The housing carries the shaft of a robot's arm and keeps a visitor's pull out of the gearhead. Worst case: 55 N m of tilt on the shaft. Datum: the steel frame's face, with z outwards along the axis.

The frame has four M4 threads on a 60 mm circle and two 5 mm dowel holes at radius 28 mm, at 0 and 165 degrees. A coupling 30 mm across fills z 3 to 37; its set screws, at z 9 and 30, are tightened from the side, the outer one after the housing is on. The shaft takes two 17 x 35 x 10 mm bearings. The outer one is pressed onto it first and goes in with it. The arm's hub starts at z 95 and carries a 7.9 mm pin at radius 19 mm, reaching in to z 89.5; it must stop the arm 33 degrees either side of the middle. An M5 x 0.5 home switch looks at the shaft at z 64. Indoors; 1,200 a year.

Tilt is the load, so the bearings stand as far apart as the coupling and the hub allow: seats at z 42 and 79, or 37 mm between centres. Each then bears 55 N m / 37 mm = 1.5 kN.

The housing is turned from aluminium 6061-T6, 44 mm outside with a 68 mm flange. Its 36 mm bore clears the coupling by 3 mm. The inner seat is 0.02 mm under the bearing's size, for a press fit. The outer seat is 0.02 mm over, so the outer bearing slides in with the shaft; retaining compound beds it. The shaft is a press fit in the inner bearing too, so a tube from the flange's end must back that bearing's inner ring while the shaft goes in; then no pressing force crosses the balls.

A 17 mm side hole at z 30 admits the key for the outer set screw. The tube's section there sees 18 MPa, and the hole's edge up to three times that, some 55 MPa; the alloy yields at 240 MPa or more.

The rim runs 5 mm past the outer bearing and has a milled gap, whose ends catch the hub's pin at 33 degrees. The uneven dowel angles let the housing go on only one way round, so gap and switch point correctly. A spot face seats the switch's nut.

The part in CadQuery (millimetres):

```python
"""Shoulder housing."""

import math
import cadquery as cq

CLEAR = {3: 3.4, 4: 4.5, 5: 5.5, 6: 6.6}  # clearance holes
HOUSING_L, HOUSING_D, HOUSING_BORE, FLANGE_D, FLANGE_T, FLANGE_PCD = 89, 44, 36, 68, 6, 60
DOWEL_R = 28
DOWEL_ANGLES = (0, 165)
SHOULDER_BEARING, SHOULDER_SEATS = (17, 35, 10), (42, 79)  # 6003
SET_SCREWS = (9, 30)
SENSOR_AT = 64
SPOT_FACE = (11.113, 0.8)
SWITCH = (5, 0.5, 25)
STOP_R, STOP_RING, RING_BORE, STOP_PIN, SWING, OVERRUN = 19, 5, 36, (7.938, 12.7), (-15, 45), 3  # 5/16 x 1/2 inch dowel
PIN_D = 5
SEAT_TIGHT = 0.02  # on the diameter of pressed bearing seats and pin holes
SEAT_PLAY = 0.02  # the bearing at a shaft's collar is pressed onto the shaft first, and slides into an H7 seat with it


def sin(degrees):
    return math.sin(math.radians(degrees))


def cos(degrees):
    return math.cos(math.radians(degrees))


def polar(r, angle):
    return r * cos(angle), r * sin(angle)


STOP_ANGLE = (SWING[1] - SWING[0]) / 2 + OVERRUN
ACCESS_D = 17
HOUSING_DOWELS, PIN_HOLE = [polar(DOWEL_R, a) for a in DOWEL_ANGLES], PIN_D - SEAT_TIGHT

seat, slip = (SHOULDER_BEARING[1] - SEAT_TIGHT) / 2, (SHOULDER_BEARING[1] + SEAT_PLAY) / 2
(inner, outer), end = SHOULDER_SEATS, HOUSING_L + STOP_RING

body = (
    cq.Workplane("XZ")
    .polyline([
        (HOUSING_BORE / 2, 0), (FLANGE_D / 2, 0), (FLANGE_D / 2, FLANGE_T), (HOUSING_D / 2, FLANGE_T),
        (HOUSING_D / 2, end - 0.5), (HOUSING_D / 2 - 0.5, end), (RING_BORE / 2, end), (RING_BORE / 2, HOUSING_L),
        (slip, HOUSING_L - 0.5), (slip, outer), (seat - 2, outer), (seat - 2, inner + SHOULDER_BEARING[2]),
        (seat, inner + SHOULDER_BEARING[2]), (seat, inner - 1), (HOUSING_BORE / 2, inner - 2),
    ])
    .close()
    .revolve(360, (0, 0, 0), (0, 1, 0))
)

screw_holes = cq.Workplane("XY").polarArray(FLANGE_PCD / 2, 45, 360, 4).circle(CLEAR[4] / 2).extrude(FLANGE_T)
dowel_holes = cq.Workplane("XY").pushPoints(HOUSING_DOWELS).circle(PIN_HOLE / 2).extrude(FLANGE_T)

# the hub's stop pin runs in this gap
half = STOP_PIN[0] / 2
tip_x, tip_y = STOP_R * cos(STOP_ANGLE) - half * sin(STOP_ANGLE), STOP_R * sin(STOP_ANGLE) + half * cos(STOP_ANGLE)
stop_gap = (
    cq.Workplane("XY", origin=(0, 0, HOUSING_L))
    .moveTo(*polar(STOP_R + half, -STOP_ANGLE))
    .threePointArc((STOP_R + half, 0), polar(STOP_R + half, STOP_ANGLE))
    .threePointArc((tip_x, tip_y), polar(STOP_R - half, STOP_ANGLE))
    .threePointArc((STOP_R - half, 0), polar(STOP_R - half, -STOP_ANGLE))
    .threePointArc((tip_x, -tip_y), polar(STOP_R + half, -STOP_ANGLE))
    .close()
    .extrude(STOP_RING)
)

access = cq.Workplane("YZ", origin=(0, 0, SET_SCREWS[1])).circle(ACCESS_D / 2).extrude(-HOUSING_D)
sensor = cq.Workplane("YZ", origin=(0, 0, SENSOR_AT)).circle(SWITCH[0] / 2).extrude(-HOUSING_D)
# for the switch's nut
spot_face = (
    cq.Workplane("YZ", origin=(SPOT_FACE[1] - HOUSING_D / 2, 0, SENSOR_AT))
    .circle(SPOT_FACE[0] / 2)
    .extrude(-2)
)

result = (
    body.cut(screw_holes)
    .cut(dowel_holes)
    .cut(stop_gap)
    .cut(access)
    .cut(sensor)
    .cut(spot_face)
)
```
